The body of a precision machine vise carries the fixed jaw, guides the sliding jaw and holds the lead screw's nut, whose axis is 48 mm above the base. The sliding jaw (63 mm wide, 32 mm high, 41.5 mm long) slides 33 mm above the base on a tongue 15.985 mm wide and 18.015 mm deep, with a keeper 25 mm wide and 12 mm thick under it, and must open 85 mm; the nut is 19.97 mm across and 29 mm long behind a 22 x 3.5 mm flange on the jaw side, and an M8 screw locks it from the side, 14.5 mm behind the flange. It takes 9.8 kN up to 29 mm above the rails, M8 work stops on both sides of the fixed jaw, and toe clamps 10 mm above the base with noses 10 mm thick reaching in 6 mm; 1,500 a year, hard, true within 0.005 mm in 100 mm, for magnetic chucks and coolant.

Bolted joints would put the squareness at risk, so fixed jaw, bed and post are one block of 16MnCr5, 194 mm long. It is milled from bar, carburized and ground; the steel also holds on a magnetic chuck.

A 16 mm slot gives the tongue 0.015 mm of play. Below it, a channel 28 mm wide and 15 mm deep leaves rails 18 mm thick, with a 6 mm shoulder under each for the keeper. Both run out at the ends for the wheel, and slanted slits relieve the foot of each upright. The bed is weakest there: about 79 MPa at 9.8 kN, before the notch effect.

The jaw gap of 131.5 mm, less jaw and flange, opens 86.5 mm. The post's bore is 20 mm, a slip fit that doesn't spread the ground faces. The clamp pockets are 12 mm high and 7 mm deep, with ends in the arc of a 63 mm cutter. Small chamfers protect the block's outer edges and the post's top edge. The other edges that the jaw gap, slot, channel and pockets cut would, hard and ground, cut hands if left sharp, so 0.2 mm is broken off the jaw faces' edges and the long edges of rails, slot, channel and pockets. What these leave at the slits, corners and ends is drawn sharp and stoned to the same 0.2 mm after grinding.

The part in FreeCAD (millimetres):

```python
"""Body."""

import FreeCAD as App
import Part
from FreeCAD import Vector
from math import radians, sqrt, tan

LENGTH, WIDTH, HEIGHT = 194, 63, 65
JAW_H = 32
BED_H = HEIGHT - JAW_H
FIXED_L, POST_L = 33.5, 29
POST_X = LENGTH - POST_L
AXIS_UP = 15  # screw axis above the rails
AXIS_Z = BED_H + AXIS_UP
CHAMFER = 0.8
DEBURR = 0.2  # off the edges that the cuts leave; those at slits, corners and ends are drawn sharp and stoned to match
SLOT_W = 16
SLOT_H = BED_H + 1  # the slot runs on under both uprights
CHANNEL_W = 28
CHANNEL_H = 15
GRIND, CORNER_R = 0.2, 0.5  # grinding stock; the wheel stops short of the round corners of slot and channel
POCKET_L, POCKET_H, POCKET_DEPTH, POCKET_Z = 148, 12, 7, 10  # the far pocket is like the near one
POCKET_CUTTER_D = 63
POCKET_TRAVEL = POCKET_L - 2 * sqrt(POCKET_DEPTH * (POCKET_CUTTER_D - POCKET_DEPTH))
SLIT_W, SLIT_DEPTH, SLIT_ANGLE = 3, 2.5, 45
SIDE_THREAD = 8
SIDE_CORE = 6.8
SIDE_CSK = 12
STOP_X, LOCK_X = FIXED_L / 2, POST_X + POST_L / 2
STOP_TAP, STOP_DRILL = 16, 20  # depths; the far side has a work-stop hole too
SEAT_D = 20

X, Y, Z = Vector(1, 0, 0), Vector(0, 1, 0), Vector(0, 0, 1)


def drill_point(d, angle=140):
    return d / 2 / tan(radians(angle / 2))


def blind_hole(d, depth, core, core_depth, mouth):
    """A tapped or reamed hole down from z = 0, with a chamfered mouth; its core ends in the drill's point."""
    points = [(0, 0), (0, -core_depth - drill_point(core)), (core / 2, -core_depth), (core / 2, -depth), (d / 2, -depth),
              (d / 2, (d - mouth) / 2), (mouth / 2, 0), (0, 0)]
    profile = Part.Face(Part.makePolygon([Vector(x, 0, z) for x, z in points]))
    return profile.revolve(Vector(0, 0, 0), Z, 360)


def edge_bar(start, along):
    """A square bar set cornerwise on the edge that runs from start, parallel to an axis."""
    u, v = [axis * DEBURR for axis in (X, Y, Z) if abs(axis.dot(along)) < 1e-9]
    square = Part.makePolygon([start + u, start + v, start - u, start - v, start + u])
    return Part.Face(square).extrude(along)


body = Part.makeBox(LENGTH, WIDTH, HEIGHT, Vector(0, -WIDTH / 2, 0))
body = body.makeChamfer(CHAMFER, [e for e in body.Edges if e.BoundBox.YLength > 1])
body = body.makeChamfer(CHAMFER, [e for e in body.Edges if e.BoundBox.YLength < 1])

# jaw gap, with a wheel relief at the foot of each upright
points = [(FIXED_L, BED_H), (POST_X, BED_H), (POST_X, HEIGHT - CHAMFER), (POST_X + CHAMFER, HEIGHT), (FIXED_L, HEIGHT),
          (FIXED_L, BED_H)]
gap = Part.Face(Part.makePolygon([Vector(x, -WIDTH / 2, z) for x, z in points])).extrude(Vector(0, WIDTH, 0))
for x, way in ((FIXED_L, -1), (POST_X, 1)):
    slit = Part.makeBox(SLIT_W, WIDTH, 2 * SLIT_DEPTH, Vector(-SLIT_W / 2, -WIDTH / 2, -SLIT_DEPTH))
    slit.rotate(Vector(0, 0, 0), Y, -way * SLIT_ANGLE)
    slit.translate(Vector(x, 0, BED_H))
    gap = gap.fuse(slit)
body = body.cut(gap)

# guide slot and keeper channel
for w, h in ((SLOT_W - 2 * GRIND, SLOT_H), (CHANNEL_W, CHANNEL_H - GRIND)):
    groove = Part.makeBox(LENGTH, w, 2 * h, Vector(0, -w / 2, -h))
    body = body.cut(groove.makeFillet(CORNER_R, [e for e in groove.Edges if e.BoundBox.XLength > 1]))
for w, h in ((SLOT_W, SLOT_H - CORNER_R), (CHANNEL_W - 2 * CORNER_R, CHANNEL_H)):
    body = body.cut(Part.makeBox(LENGTH, w, 2 * h, Vector(0, -w / 2, -h)))

# clamp pockets, which run out in the cutter's arc
r = POCKET_CUTTER_D / 2
x1, x2 = (LENGTH - POCKET_TRAVEL) / 2, (LENGTH + POCKET_TRAVEL) / 2
for way in (-1, 1):
    y = way * (WIDTH / 2 - POCKET_DEPTH + r)
    a, b = Vector(x1, y - r, POCKET_Z), Vector(x2, y - r, POCKET_Z)
    c, d = Vector(x2, y + r, POCKET_Z), Vector(x1, y + r, POCKET_Z)
    outline = Part.Wire([
        Part.LineSegment(a, b).toShape(),
        Part.Arc(b, Vector(x2 + r, y, POCKET_Z), c).toShape(),
        Part.LineSegment(c, d).toShape(),
        Part.Arc(d, Vector(x1 - r, y, POCKET_Z), a).toShape(),
    ])
    body = body.cut(Part.Face(outline).extrude(Vector(0, 0, POCKET_H)))

# break the long edges that these cuts leave, with a square bar set cornerwise on each
pocket_start = (LENGTH - POCKET_L) / 2 + 2 * DEBURR  # here the arc is already deeper than the bar
for way in (-1, 1):
    side, slot = way * WIDTH / 2, way * SLOT_W / 2
    for start, end, edges in (
        (FIXED_L, POST_X, [(side, BED_H), (slot, BED_H)]),
        (0, LENGTH, [(slot, CHANNEL_H), (way * CHANNEL_W / 2, 0)]),
        (pocket_start, LENGTH - pocket_start, [(side, POCKET_Z), (side, POCKET_Z + POCKET_H)]),
    ):
        for y, z in edges:
            body = body.cut(edge_bar(Vector(start, y, z), Vector(end - start, 0, 0)))
    # upright edges of fixed jaw and post
    for x in (FIXED_L, POST_X):
        body = body.cut(edge_bar(Vector(x, side, BED_H), Vector(0, 0, JAW_H)))
# top edge of the fixed jaw
body = body.cut(edge_bar(Vector(FIXED_L, -WIDTH / 2, HEIGHT), Vector(0, WIDTH, 0)))

# seat for the lead screw's nut
body = body.cut(Part.makeCylinder(SEAT_D / 2, POST_L, Vector(POST_X, 0, AXIS_Z), X))

# side holes
lock = Vector(LOCK_X, -WIDTH / 2, AXIS_Z)
body = body.cut(Part.makeCylinder(SIDE_THREAD / 2, WIDTH / 2, lock, Y))
body = body.cut(Part.makeCone(SIDE_CSK / 2, 0, SIDE_CSK / 2, lock, Y))
stop_hole = blind_hole(SIDE_THREAD, STOP_TAP, SIDE_CORE, STOP_DRILL, SIDE_CSK)
for way in (-1, 1):
    hole = stop_hole.copy()
    hole.rotate(Vector(0, 0, 0), X, -way * 90)
    hole.translate(Vector(STOP_X, way * WIDTH / 2, AXIS_Z))
    body = body.cut(hole)

result = body.removeSplitter()
Part.show(result)
```
